- Closes the end of a robot joint over its electronics and keeps out dust and splashes; taken off for service.
- Datum: the joint's axis, and the plane of three M3 pillar tops on a 39 mm radius at 0°, 120° and 240°.
- The housing's rim is about 92 mm outside with an 87.6 mm bore. It crosses the axis 9.5 mm below the datum and rises 7° toward 0°.
- A 1.5 mm foam gasket on that rim must be squeezed to 1 mm.
- Inside, a circuit board's top lies 2.4 mm below the datum. A brake knob reaches 3.4 mm above the datum, at 18 mm radius and 150°.
- M3 x 8 socket screws with 5.5 mm sealing washers; their heads must not stand out.
- Indoor use beside people; must have no sharp corners outside.
- 3,000 a year.

Three thousand a year of a thin, closed shape suits pressure die casting in A380, used as trimmed and painted. Every wall and well is drafted for the die.

The edge stops 1 mm above the housing's rim, which sets the gasket's squeeze. A lip reaches 1.5 mm into the bore with about 0.25 mm of play all round, so the cap centres itself without machining.

Three bosses, 9 mm wide and joined to the side wall, come down to the pillar tops. The screws therefore clamp metal on metal and cannot crush the gasket further. Each boss has a 2.5 mm floor under a well. Washer and head together are 3.5 mm high and end about 2 mm below the top's rim.

The roof is 2 mm thick under the dish, and its inside stands 4.5 mm above the datum, 1 mm clear of the brake knob. The outer edge is rounded 5.5 mm for people's hands.

The part in CadQuery (millimetres):

```python
"""Large cap. The pillar tops, from which the brief measures, are at Z = 52.04; +X is 0°."""

import math
import cadquery as cq

CAP_ANGLES = (0, 120, 240)
CAP_WALL = 2
CAP_LIP = 1.2
CAP_FLOOR = 2.5
GASKET_GAP = 1
CORE_DRAFT = math.tan(math.radians(1.2))

# the skin
r = 45
belly = 47
top_r = 45.3
top = 60
edge = 5.5
dish = 1.5
seam = 42.5
slant = 7
z_front = -52
pillar_circle = 39
rear_bore = 43.8

boss = 52.04
low = seam - 10
roof = top - dish - CAP_WALL


def polar(r, angle):
    return r * math.cos(math.radians(angle)), r * math.sin(math.radians(angle))


def taper(r0, r1, z0, z1, at=(0, 0)):
    return cq.Workplane(obj=cq.Solid.makeCone(r0, r1, z1 - z0, cq.Vector(*at, z0)))


def turned(sketch, plane):
    """A sketch of (radius, Z) revolved about Z, starting on the given plane."""
    return cq.Workplane(plane).placeSketch(sketch).revolve(360, (0, 0, 0), (0, 1, 0))


def seam_slab(lift, height):
    """A slab parallel to the slanted seam, from lift above it."""
    x, z = polar(1, slant)
    plane = cq.Plane(origin=(0, 0, seam), xDir=(x, 0, z), normal=(-z, 0, x))
    return cq.Workplane(plane).workplane(offset=lift).rect(200, 200).extrude(height)


def cap_skin():
    """The cap's outside with its lip, dish and screw wells."""
    lip = taper(rear_bore - 0.5, rear_bore - 0.05, low, low + 18).intersect(seam_slab(-1.5, 2.5))

    # The barrel that housing and cap are both cut from.
    barrel = (
        cq.Sketch()
        .arc((r, z_front), (belly, 0), (top_r, top))
        .segment((top_r, top), (0, top))
        .segment((0, top), (0, z_front))
        .segment((0, z_front), (r, z_front))
        .assemble()
        .vertices(">Y and (not <X)")
        .fillet(edge)
    )
    dish_r = pillar_circle - 2.5
    hollow = (
        cq.Sketch()
        .polygon([
            (0, top - dish),
            (dish_r - 2.5, top - dish),
            (dish_r + 2.5, top + dish),
            (0, top + dish),
            (0, top - dish),
        ])
        .vertices("<Y and (not <X)")
        .fillet(2)
    )
    part = (
        turned(barrel, cq.Plane(origin=(0, 0, 0), xDir=(-1, 0, 0), normal=(0, 1, 0)))
        .cut(turned(hollow, "XZ"))
        .intersect(seam_slab(GASKET_GAP, 60))
        .union(lip)
    )

    for angle in CAP_ANGLES:
        at = polar(pillar_circle, angle)
        part = part.cut(taper(2.9, 3.2, boss + CAP_FLOOR, top + 1, at))
        part = part.cut(taper(1.65, 1.8, boss, boss + CAP_FLOOR, at))
    return part


def cap_room():
    """The hollow under the cap, less three screw bosses"""
    room_r = rear_bore - CAP_LIP - 0.3
    profile = (
        cq.Sketch()
        .polygon([
            (0, low),
            (room_r, low),
            (room_r - CORE_DRAFT * (roof - low), roof),
            (0, roof),
            (0, low),
        ])
        .vertices(">Y and (not <X)")
        .fillet(1.5)
    )
    part = turned(profile, "YZ")

    screw_boss = (
        cq.Workplane("XY", origin=(pillar_circle + 5, 0, boss))
        .slot2D(19, 9)
        .extrude(roof - boss + 1, taper=-3)
    )
    for angle in CAP_ANGLES:
        part = part.cut(screw_boss.rotate((0, 0, 0), (0, 0, 1), angle))
    return part


result = cap_skin().cut(cap_room())
```
